A servo motor turns the first axis of a large robot through one pair of spur gears. This part is the small wheel on the motor's shaft. Sizes run from the shaft's collar.

- Shaft: Ø35, 71 mm long, with an M12 thread in its end. A key 10 mm wide stands 3 mm proud from 18 to 68 mm.
- Mating wheel: module 2.5, 100 teeth, 20° pressure angle, 155 mm between centres. Its teeth lie from 55 to 80 mm.
- Torque: 30 N m continuous, 75 N m peak, either way, at up to 4,000 rpm.
- Room: Ø72, up to 87 mm from the collar, with 4 mm of that length left for a washer.
- It runs in grease, and comes off with the motor.
- 3,000 a year.

The centre distance leaves no choice of ratio: 2 × 155 / 2.5 − 100 = 24 teeth, on a 60 mm pitch circle. Peak torque puts 75 / 0.030 = 2,500 N on a tooth. Over 25 mm of contact that is roughly 110 MPa at the root, light work for case-hardened 16MnCr5. The hard case is there for wear at 4,000 rpm.

The teeth run from 52 to 82 mm, 2 to 3 mm past the mate at each end, so axial tolerances never shorten the contact. A plain Ø52 hub reaches back to the collar and fixes the position without a spacer. It leaves at least 4.6 mm of steel over the keyway.

The wheel ends 11 mm beyond the shaft, so a washer and screw can pull it against the collar. Bore and keyway go right through, which suits broaching. Hobbing follows, then hardening, and the bore is ground last.

The model, in CadQuery:

```python
"""J1 pinion."""

import math
import cadquery as cq

LEAD = 0.5
BACKLASH = 0.06

# motor shaft and its key
SHAFT = 35
KEY_WIDTH, KEY_HEIGHT, KEY_DEPTH = 10, 8, 5

# gear
MODULE, TEETH, START, END = 2.5, 24, 52, 82
HUB, RIM = 52, 65


def polar(r, angle, about=(0, 0)):
    return about[0] + r * math.cos(math.radians(angle)), about[1] + r * math.sin(math.radians(angle))


def half_tooth(r, module, teeth):
    """Half the angle that an involute tooth of 20 degrees takes at radius r, in degrees."""
    pressure = math.radians(20)
    here = math.acos(min(1, module * teeth / 2 * math.cos(pressure) / r))
    return math.degrees((math.pi / 2 - BACKLASH) / teeth + math.tan(pressure) - pressure - math.tan(here) + here)


def tooth_gaps(module, teeth, start, end):
    """The ring round a spur gear's teeth, which the hob takes away."""
    pitch = module * teeth / 2
    root, tip = pitch - 1.25 * module, pitch + 1.1 * module
    foot = max(root, pitch * math.cos(math.radians(20)))
    ring = cq.Workplane("XY", origin=(0, 0, start)).circle(tip + 2)
    for k in range(teeth):
        middle = 360 * k / teeth
        rising, falling = (
            [polar(r, middle + s * half_tooth(r, module, teeth)) for r in (root, foot, (foot + tip) / 2, tip)]
            for s in (-1, 1)
        )
        ring = ring.moveTo(*rising[0]) if k == 0 else ring.lineTo(*rising[0])
        if foot > root:
            ring = ring.lineTo(*rising[1])
        ring = ring.threePointArc(rising[2], rising[3]).lineTo(*falling[3]).threePointArc(falling[2], falling[1])
        if foot > root:
            ring = ring.lineTo(*falling[0])
    return ring.close().extrude(end - start)


# The outline of the stepped blank and its bore, every outer corner chamfered.
half_section = [
    (HUB / 2 - LEAD, 0),
    (HUB / 2, LEAD),
    (HUB / 2, START),
    (RIM / 2 - LEAD, START),
    (RIM / 2, START + LEAD),
    (RIM / 2, END - LEAD),
    (RIM / 2 - LEAD, END),
    (SHAFT / 2 + LEAD, END),
    (SHAFT / 2, END - LEAD),
    (SHAFT / 2, LEAD),
    (SHAFT / 2 + LEAD, 0),
]
blank = cq.Workplane("XZ").polyline(half_section).close().revolve(360, (0, 0, 0), (0, 1, 0))

keyway_top = round(SHAFT / 2 + KEY_HEIGHT - KEY_DEPTH + 0.3, 1)
keyway = cq.Workplane("XY").moveTo(keyway_top / 2, 0).rect(keyway_top, KEY_WIDTH).extrude(END)

result = blank.cut(keyway).cut(tooth_gaps(MODULE, TEETH, START, END))
```
